Please design the seal under the round rear cover of a robot joint. Taking the housing's rim as datum, the flat rim is 188 mm outside and 176 mm inside. The cover's edge faces it from 181.2 to 188 mm diameter and stops 1.3 mm above it, because the cover rests on six screw bosses on a 168 mm circle. Its M4 screws are self-sealing under their heads. Between the bosses the thin plastic cover may bow up by 0.2 mm, and more if the seal pushes hard.

The boss feet reach out to 178 mm diameter. Coolant spray and fine chips hit the joint from all sides, and IP65 is required. Fitters open the cover to reach the electronics, so the seal must stay in place on the housing. Each arm has two, which makes 3,000 a year.

A gap that varies from 1.3 to about 1.5 mm calls for something soft that follows it. A firm rubber ring would lift the cover between its screws.

I use closed-cell neoprene sponge, ASTM D1056 grade 2C1, 2 mm thick. Neoprene bears the oil in coolant, where EPDM sponge would swell. It is squeezed by 35% at the screws and still by 25% where the cover bows. This soft grade gives at most 35 kPa at 25%, so the ring's 1,860 mm² push back with about 65 N there. At 35% it is roughly half as much again, so I reckon with 100 N, or 17 N a screw.

The ring runs from 181.6 to 188 mm diameter, so it is 3.2 mm wide, lies wholly under the cover's edge and clears the boss feet by almost 2 mm. No screw passes through it, so the ring itself has no holes to leak. The screws stand inside it, though, and coolant could come in by their holes in the cover. Only the self-sealing screws shut these, so plain ones must not replace them.

It is cut from self-adhesive sheet on a steel-rule die, a cheap tool for a flat ring. The adhesive holds it on the housing when the cover comes off.

The model, in CadQuery:

```python
"""Large cover gasket."""

import cadquery as cq

RADIUS = 94
GASKET_T = 2
GASKET_W = 3.2

result = cq.Workplane("XY").circle(RADIUS).circle(RADIUS - GASKET_W).extrude(GASKET_T)
```
